If a robot's shoulder overruns, rubber buffers on its link arm must strike something solid on the column. That is this block, and it sits on the front face of the shoulder reducer's fixed flange.

Measured round the shoulder's axis, upward from horizontal forward, the flange offers two through holes for M10 screws on a 118 mm radius, at 72° and 90°. The buffers are 22 mm across, centred on a 119 mm radius and 51.5 mm out from the flange. They should land flat on the radial lines at 66° and 96°. The reducer's body fills a 106 mm radius inside, and the link arm sweeps past 66 mm from the flange. The drive can push with 2,450 Nm either way. Make 1,000 a year for welding shops.

The push at the buffer is 2,450/0.119 = 20.6 kN, so the block is solid C45, milled from bar and painted.

Its two ends are radial faces at 66° and 96°, which the buffers meet squarely. Between radii of 107 and 131 mm they cover the whole width of a buffer. The inner side curves round the reducer's body with 1 mm to spare.

The block is 62 mm high, enough to back nearly all of the buffer and still pass 4 mm under the link arm. Two M10 screws run through it and the flange into the column. Their heads sink 10 mm into 17 mm counterbores, so nothing stands up into the arm's path.

Friction under two screws won't hold 20.6 kN. After a hard hit the block can shift within its 11 mm holes. The screws then see 20,600/(2 × 58) = 178 MPa of shear, and tipping pulls one with up to 20.6 × 51.5/48 = 22 kN.

The model, in CadQuery:

```python
"""Shoulder stop."""

import math
import cadquery as cq

CLEARANCE = {3: 3.4, 4: 4.5, 5: 5.5, 6: 6.6, 8: 9.0, 10: 11.0, 20: 22.0}  # ISO 273 medium


def polar(radius, angle):
    return radius * math.cos(math.radians(angle)), radius * math.sin(math.radians(angle))


def ring(radius, count, start=0):
    return [polar(radius, start + 360 * k / count) for k in range(count)]


BLOCK_R, BLOCK_ENDS, BLOCK_HEIGHT, BLOCK_COUNTERBORE, BLOCK_SINK = (107, 131), (66, 96), 62, 17, 10  # under two of the A2 reducer's screws
BLOCK_BOLTS = ring(118, 20)[4:6]
BLOCK_BOLT_SIZE = 10
BLOCK_MIDDLE_R = (BLOCK_R[0] + 4, BLOCK_R[1] + 4)
BLOCK = [polar(BLOCK_R[0], BLOCK_ENDS[0]), polar(BLOCK_R[1], BLOCK_ENDS[0]), polar(BLOCK_MIDDLE_R[1], sum(BLOCK_ENDS) / 2),
         polar(BLOCK_R[1], BLOCK_ENDS[1]), polar(BLOCK_R[0], BLOCK_ENDS[1]), polar(BLOCK_MIDDLE_R[0], sum(BLOCK_ENDS) / 2)]


def upright_at(radii):
    """Picks edges whose centres lie at one of those distances from the z axis."""
    return lambda e: any(abs(math.hypot(e.Center().x, e.Center().y) - r) < 0.01 for r in radii)


block = (
    cq.Workplane("XY")
    .polyline(BLOCK)
    .close()
    .extrude(BLOCK_HEIGHT)
    .edges("|Z")
    .filter(upright_at(BLOCK_R))
    .fillet(1)
    .edges("|Z")
    .filter(upright_at(BLOCK_MIDDLE_R))
    .fillet(100)
)

# counterbored screw holes, heads sunk from the top
block = (
    block.copyWorkplane(cq.Workplane("XY", origin=(0, 0, BLOCK_HEIGHT)))
    .pushPoints(BLOCK_BOLTS)
    .cboreHole(CLEARANCE[BLOCK_BOLT_SIZE], BLOCK_COUNTERBORE, BLOCK_SINK)
)

result = block
```
